Design the housing of the arm's second wrist joint, 20 a year. Datum: the joint's centre; z to the rear along its axis, x toward the previous joint.

In order from the front, it holds:
- the turning output flange, 73.9 mm, sealed by an O-ring in a 74.5 mm bore, from z = −51.2
- the reducer: seat at −33.7, body 54 mm to −7.7, eight M3 on a 64 mm circle
- the stator: 50 mm, core from 1 to 9, windings 4 mm beyond each side, bonded
- the rear bearing: 37 mm, from 14 to 21, bonded

Behind z = 22.5 stand the drive board, on three M2.5 posts on a 62.4 mm circle, and a brake solenoid, 11 mm across, from 14 to 25 at radius 25.5. A cap closes the rear on a plane through z = 33, which rises 14 degrees toward x.

At x = 74.6 the previous joint's spigot enters: 65.94 mm, 8 mm long, six radial M3 screws 4.2 mm behind the face. Wires pass there. A rubber band, 8 mm wide and 2.5 mm thick, is glued round a 73 mm land at the face and hides the screws.

Peak torque is 28 N m; the brake can give 45.

The shape is a barrel with a side branch. Cut from solid it would start as about 2.3 kg of billet, so I sand-cast it in A356 and machine the fits; a wooden or printed pattern is affordable for 20 a year. It is painted outside.

The barrel is 79 mm across, the branch 75, with a 2.5 mm blend. The bores shrink steadily from the front: 74.5, 54, 50.05, 48 and 37.03 mm. One clamping cuts them all, so reducer, stator and bearing share an axis. The last has 0.03 mm of play, because the reducer already locates the shaft.

The front wall is only 2.25 mm, but it just shields the flange. Torque enters at the reducer's seat behind it.

In the branch, a 66 mm socket leaves 3.5 mm of wall for countersunk screws. At 45 N m each carries 45 / (6 × 0.033) = 227 N. A 53 mm pocket behind it gives the wires room. Ten blind holes of 7 mm, 41 deep, lighten the thick rear.

The part in build123d (millimetres):

```python
"""Long housing."""

import math
from types import SimpleNamespace as Sizes
from build123d import *

BEARINGS = {"688": (8, 10.6, 16, 5), "6004": (20, 27, 42, 12), "6005": (25, 32, 47, 12), "6805": (25, 28.8, 37, 7), "6809": (45, 49.2, 58, 7)}  # bore, race, outside, width
ARM = Sizes(y=-230, z=545, shoulder=162.5, offset=138, upper=425, elbow=131, fore=392.2, wrist_1=126.3, wrist_2=99.7, wrist_3=99.6)
CAP_SLANT = 14
SEAM = 0.5
SMALL = Sizes(
    name="Small", d=79, nose=51.7, branch=48, branch_d=75, blend=2.5, land=73, band=8, band_t=2.5, spigot=66, play=0.06, radial_m=3, radial_at=4.2, radial_length=10,
    rim=33, top=56, crown=9, nose_bore=74.5, skirt=7, pocket=(53, 6, 30), room=73.5, floor=22.5, wells=range(80, 161, 20), well=(7, 64.5, 41),
    gear="hollow unit 14", face=-52.7, seat=-33.7, gear_end=-7.7, input=-1.2, gear_flange=74, gear_flange_t=7, gear_circle=64, gear_screws=8, gear_d=54, gear_m=3, gear_length=16,
    out_d=45, out_circle=34, out_length=10, web=6, dish=52, input_d=27, input_circle=19.5, input_m=2.5, input_hole=2.7, input_head="Countersunk", input_length=40, bore=14, shaft=18, tube=(10, 12.5), tube_m=12,
    stator=50, stack=8, coil=4, air=35, rotor=28, shoulder=9, wall=14, bearing="6805",
    star=26, star_t=2, spring=(0.35, 4, 3.88), star_r=(20, 27.3), pin_r=25.5, ring=(40, 56), out_ring=(15, 30), pole=1.28, tracks=3.6,
    post_r=31.2, post_m=2.5, stand=16, upper_post=10, board_r=34.5, board_flat=27.5, cap_length=8)
LONG_BRANCH = ARM.wrist_1 - SMALL.nose
JOINT = Sizes(radial_screws=6, shaft_screws=3, posts=3, star_arms=6, cord=2, pilot=2, lip=0.8, relief=1.5, lead_way=7, lead_in=0.4, bond_fit=0.03)
SOLENOID = Sizes(d=11, length=11, pin=3, stroke=3, angle=32, gap=1)
PITCH = {2.5: 0.45, 3: 0.5, 4: 0.7, 5: 0.8, 6: 1, 8: 1.25, 10: 1.5}
CLEAR = {2.5: 2.9, 3: 3.4, 4: 4.5, 5: 5.5, 6: 6.6, 8: 9}
ADD = Mode.ADD
CUT = Mode.SUBTRACT
X, Y, Z = Vector(1, 0, 0), Vector(0, 1, 0), Vector(0, 0, 1)
HERE = Location()
FLIP = Rot(180, 0, 0)
SIDES = (1, -1)


def seat(x, y, z, out=Z, across=None):
    """A place whose z points out of the work."""
    return Plane((x, y, z), x_dir=across if across is not None else Y if abs(out.X) > 0.9 else X, z_dir=out).location


def bolt_circle(d, count, z=0, start=0):
    return [Rot(0, 0, start + k * 360 / count) * Pos(d / 2, 0, z) for k in range(count)]


def round_about(d, count, z, start=0):
    """Places on a cylinder that look outward."""
    return [p * Rot(0, 90, 0) for p in bolt_circle(d, count, z, start)]


def flipped(places):
    return [p * FLIP for p in places]


def lifted(places, by):
    return [p * Pos(0, 0, by) for p in places]


def within(frame, places):
    return [frame * p for p in places]


def outline(points, plane=Plane.XY):
    """A sketch through corners (u, v) or rounded corners (u, v, radius)."""
    corners, edges = [], []
    for before, corner, after in zip(points[-1:] + points[:-1], points, points[1:] + points[:1]):
        at, radius = Vector(*corner[:2]), corner[2] if len(corner) > 2 else 0
        back, on = (Vector(*before[:2]) - at).normalized(), (Vector(*after[:2]) - at).normalized()
        half = math.radians(back.get_angle(on)) / 2
        corners.append([at + back * radius / math.tan(half), at + (back + on).normalized() * (radius / math.sin(half) - radius), at + on * radius / math.tan(half)] if radius else [at])
    for corner, after in zip(corners, corners[1:] + corners[:1]):
        if len(corner) == 3:
            edges.append(Edge.make_three_point_arc(*corner))
        if (after[0] - corner[-1]).length > 1e-6:
            edges.append(Edge.make_line(corner[-1], after[0]))
    return plane * Face(Wire(edges))


def turned(profile, mode=ADD, at=(HERE,)):
    """Revolves corners (radius, z) about the z of each place."""
    solid = Solid.revolve(outline(profile, Plane.XZ), 360, Axis.Z)
    add([p * solid for p in at], mode=mode)


def rod(d, low, high, mode=ADD, at=(HERE,)):
    add([p * Solid.make_cylinder(d / 2, high - low, Plane.XY.offset(low)) for p in at], mode=mode)


def ring(bore, d, low, high, mode=ADD, at=(HERE,)):
    turned([(bore / 2, low), (d / 2, low), (d / 2, high), (bore / 2, high)], mode, at)


def blind(places, d, depth):
    """A hole that ends in the drill's point."""
    turned([(0, 0), (d / 2, 0), (d / 2, -depth), (0, -depth - 0.3 * d)], CUT, places)


def tapped(places, m, depth):
    """A blind thread, with the tap drill's run-out under it."""
    core, end = (m - PITCH[m]) / 2, -depth - 2 * PITCH[m]
    turned([(0, 0), (m / 2, 0), (m / 2, -depth), (core, -depth), (core, end), (0, end)], CUT, places)


def countersunk(places, m, depth, above=0.5):
    """A hole for an ISO 10642 screw."""
    head, hole = 1.12 * m, CLEAR[m] / 2
    turned([(0, above), (head + above, above), (hole, hole - head), (hole, -depth), (0, -depth)], CUT, places)


def branch_face(length):
    """The end of a housing's branch; z leaves it."""
    return seat(length, 0, 0, X, Z)


def rim_plane(j):
    return Pos(0, 0, j.rim) * Rot(0, -CAP_SLANT, 0)


def radial_screws(j):
    return round_about(j.land, JOINT.radial_screws, -j.radial_at, 30)


def gear_screws(j):
    return flipped(bolt_circle(j.gear_circle, j.gear_screws, j.seat, 180 / j.gear_screws))


def board_posts(j):
    return bolt_circle(2 * j.post_r, JOINT.posts, 0, 60)


def wells(j):
    """Lightening holes; a joint's "well" gives their diameter, circle and depth."""
    return [Rot(0, 0, k * angle) * Pos(j.well[1] / 2, 0, j.floor) for angle in j.wells for k in SIDES]


def solenoid_seat(j):
    return Pos((Rot(0, 0, SOLENOID.angle) * Pos(j.pin_r, 0, j.star - SOLENOID.length - SOLENOID.gap)).position)


def lead_way(j):
    return seat(j.stator / 2 - 2, 0, j.shoulder + JOINT.lead_way / 2 - 1, X)


def coupling(j, face):
    """The socket that takes the previous joint's spigot: a bore, a land for the rubber band, and radial screw holes."""
    rod(j.spigot, -j.band - 0.5, 0, CUT, [face])
    turned([(0, 0), (j.spigot / 2 + 0.4, 0), (j.spigot / 2, -0.4), (0, -0.4)], CUT, [face])
    ring(j.land, j.d + 2, -j.band, 0, CUT, [face])
    countersunk(within(face, radial_screws(j)), j.radial_m, (j.land - j.spigot) / 2 + 1)


SEATS = {1: "reducer", 2: "stator", 4: "bearing"}


def housing_bores(j):
    """Diameter and end of each step, from the nose inward: flange room, reducer, stator, windings, bearing.
    The reducer locates the motor shaft; the rear bearing's outer ring finds its place in a plain bore and is bonded there."""
    return [(j.nose_bore, j.seat), (j.gear_d, j.gear_end + 1), (j.stator + 0.05, j.shoulder), (j.stator - 2, j.wall), (BEARINGS[j.bearing][2] + JOINT.bond_fit, j.floor)]


def housing_body(j, length, top):
    """The barrel and its branch, blended where they meet."""
    with BuildPart(mode=Mode.PRIVATE) as body:
        rod(j.d, SEAM - j.nose, top, ADD, [Rot(0, 0, 180)])
        rod(j.branch_d, -length, 0, ADD, [branch_face(length)])
        fillet(body.edges().filter_by(GeomType.BSPLINE), j.blend)
    add(body.part)


j = SMALL
length = LONG_BRANCH

pocket_d, pocket_z, pocket_floor = j.pocket
with BuildPart() as housing:
    housing_body(j, length, j.top)
    split(bisect_by=Plane(rim_plane(j)), keep=Keep.BOTTOM)
    mouth = SEAM - j.nose
    for k, (d, end) in enumerate(housing_bores(j)):
        lead_in = [(d / 2 + JOINT.lead_in, mouth), (d / 2, mouth + JOINT.lead_in)] if k == 0 or k in SEATS else [(d / 2, mouth)]
        lead_out = [(d / 2, end - JOINT.lead_in), (d / 2 + JOINT.lead_in, end)] if end == j.floor else [(d / 2, end)]
        turned([(0, mouth), *lead_in, *lead_out, (0, end)], CUT)
        mouth = end
    rod(j.room, j.floor, j.top, CUT)
    rod(pocket_d, pocket_floor, length, CUT, [seat(0, 0, pocket_z, X)])
    coupling(j, branch_face(length))
    rod(JOINT.lead_way, -2, length, CUT, [lead_way(j)])
    rod(SOLENOID.d + 0.1, 0, SOLENOID.length, CUT, [solenoid_seat(j)])
    tapped(gear_screws(j), j.gear_m, j.gear_length - j.gear_flange_t + 1)
    tapped(lifted(board_posts(j), j.floor), j.post_m, 7)
    blind(wells(j), j.well[0], j.well[2])

result = housing.part
```
